Two of these connect a user-changed lithium cell to the circuit board of a small switch pusher, one at each pole, so 400,000 are needed a year. The cell is at most 27 mm long and about 1 mm shorter at least, and slides in sideways toward the board; its axis comes to rest 8.1 mm from the board's back, and its small pole is 5.6 mm across. A plastic seat, 0.35 mm outside the longest cell's end, backs the contact as far as 0.9 mm off the board; from there to 6.3 mm off the board the wall is about 0.6 mm from the pole. From 6.9 mm on, a slot takes the contact's tip: it reaches at least 1.4 mm to each side of the contact's middle and 2.5 mm outside the longest cell's end. The board is 0.8 mm thick, is cut away for the contact, and has a solder slot of 0.9 × 0.5 mm, 4.5 mm to one side of the contact's middle. A plastic ledge, which begins 0.7 mm beyond the board with its top 0.6 mm further in than the longest cell's end, can take load. The current is 0.25 A, in dry rooms.

Only about 0.6 mm is free behind the longest cell, so a coil spring is out and the contact is a flat leaf of 0.2 mm strip. It is stamped and bent from 301 spring steel, then nickel-plated so that it takes solder.

The leaf tapers from 4 mm at the root to 2.4 mm at its last bend, whose corner lies 6.8 mm from the board. The rounded crest touches 6.3 mm from the board, which falls on the small pole. It is drawn as it sits under a 27 mm cell. Formed 0.9 mm further in, it presses with about 5.9 N/mm × 0.9 = 5.3 N, and still touches a shorter cell. At the seat's edge, 5.4 mm from the crest, this stresses the strip to 5.3 × 5.4 / (4 × 0.2² / 6) = about 1,070 MPa. Full-hard 301 yields from about 965 MPa and could take a set, so the strip must be ordered in a spring temper of at least 1,500 MPa tensile strength.

Beyond the crest a ramp at 58° leads the cell in. At the other end a kinked tail passes the board and bears on the ledge, so the spring's force does not go through the solder. The solder leg, 0.5 mm wide, stands on a separate side arm for the same reason.

CAD program (FreeCAD, mm):

```python
"""Cell contact. x runs from the board's back toward the cell's axis; z = 0 is the middle of the strip at the root, and the cell lies toward -z."""

import math
import FreeCAD as App
import Part
from FreeCAD import Vector

SIZE = 34.5  # longer than the contact; it only bounds the outline that trims the strip
CELL_LENGTH = 27.0
STRIP = 0.2
CONTACT_AT = (24.7, 13.75)  # only the second is used here: from the middle of the cell's length to the middle of the strip
CONTACT_WIDTH = (4.0, 2.4)  # at the root and at the crest
CONTACT_SEAT = 0.9  # from the board; the strip's back bears on the plastic seat, which ends here
CONTACT_TAIL = (1.2, 2.3)  # its kink and its end, behind the board's back; the end bears on a ledge, so the solder carries no load
CONTACT_KINK = 35  # degrees
CONTACT_ROOT = 2.5  # straight from the board
CONTACT_CREST = 6.8  # corner of the bend; rounded, it touches the cell 0.5 nearer the board
CONTACT_TIP = 2.6
CONTACT_RAMP = 58  # degrees, leads the cell in; with no cell in place its tip still lies close to the wall, further out than the cell's small pole
CONTACT_BEND_R = 0.8
LEG = (0.5, 1.3)  # width and length of the solder leg
LEG_OFFSET = 4.5  # beside the spring


def about(middle, width):
    return middle - width / 2, middle + width / 2


def contact_line():
    """Corners of the contact's middle line: the tail's end, three bends and the tip. The board's back is x = 0."""
    kink, end = CONTACT_TAIL
    drop = CONTACT_AT[1] - CELL_LENGTH / 2 - STRIP / 2
    ramp = math.radians(CONTACT_RAMP)
    fall = math.atan2(drop, CONTACT_CREST - CONTACT_ROOT)
    drop += (CONTACT_BEND_R + STRIP / 2) * (math.cos((ramp - fall) / 2) / math.cos((ramp + fall) / 2) - 1)  # what the bend rounds off
    return [(-end, (kink - end) * math.tan(math.radians(CONTACT_KINK))), (-kink, 0), (CONTACT_ROOT, 0), (CONTACT_CREST, -drop),
            (CONTACT_CREST + CONTACT_TIP * math.cos(ramp), CONTACT_TIP * math.sin(ramp) - drop)]


def strip_section(points, radius):
    """The strip's section along a middle line through the points, with bends of this radius at its corners."""
    def across(direction):
        return Vector(-direction.z, 0, direction.x).normalize() * (STRIP / 2)

    # points of the middle line, each with the way to the strip's surface: the ends, and three for each bend
    stations = [(points[0], across(points[1] - points[0]))]
    for before, corner, after in zip(points, points[1:], points[2:]):
        u = (corner - before).normalize()
        v = (after - corner).normalize()
        half = u.getAngle(v) / 2
        reach = radius * math.tan(half)
        inward = (v - u).normalize()
        stations += [(corner - u * reach, across(u)),
                     (corner + inward * (radius / math.cos(half) - radius), across(u + v)),
                     (corner + v * reach, across(v))]
    stations.append((points[-1], across(points[-1] - points[-2])))

    upper = [p + n for p, n in stations]
    lower = [p - n for p, n in stations]
    edges = [Part.LineSegment(upper[0], lower[0]).toShape(), Part.LineSegment(upper[-1], lower[-1]).toShape()]
    for side in (upper, lower):
        edges += [Part.LineSegment(side[i], side[i + 1]).toShape() for i in range(0, len(side), 3)]
        edges += [Part.Arc(side[i], side[i + 1], side[i + 2]).toShape() for i in range(1, len(side) - 1, 3)]
    return Part.Face(Part.Wire(Part.sortEdges(edges)[0]))


def contact_plan(tail, crest, tip):
    """The contact's outline between these ends: the spring, and on one side of it an arm with the solder leg."""
    wide, narrow = CONTACT_WIDTH[0] / 2, CONTACT_WIDTH[1] / 2
    leg_in, leg_out = about(LEG_OFFSET, LEG[0])
    side = [(CONTACT_ROOT, wide), (crest, narrow), (tip, narrow)]
    arm = [(tail, wide), (0, wide), (0, leg_in), (-LEG[1], leg_in), (-LEG[1], leg_out), (CONTACT_SEAT, leg_out), (CONTACT_SEAT, wide)]
    return [(tail, -wide), *[(x, -y) for x, y in side], *reversed(side), *reversed(arm)]


wide = CONTACT_WIDTH[0] / 2
line = [Vector(x, -wide, z) for x, z in contact_line()]
contact = strip_section(line, CONTACT_BEND_R + STRIP / 2).extrude(Vector(0, CONTACT_WIDTH[0], 0))
contact = contact.fuse(Part.makeBox(LEG[1] + CONTACT_SEAT, 2 * LEG_OFFSET - wide, STRIP, Vector(-LEG[1], wide, -STRIP / 2)))

plan = [Vector(x, y, -CONTACT_TIP) for x, y in contact_plan(-SIZE, CONTACT_CREST, SIZE)]
trim = Part.Face(Part.makePolygon(plan + [plan[0]])).extrude(Vector(0, 0, 2 * CONTACT_TIP))

result = contact.common(trim).removeSplitter()
Part.show(result)
```
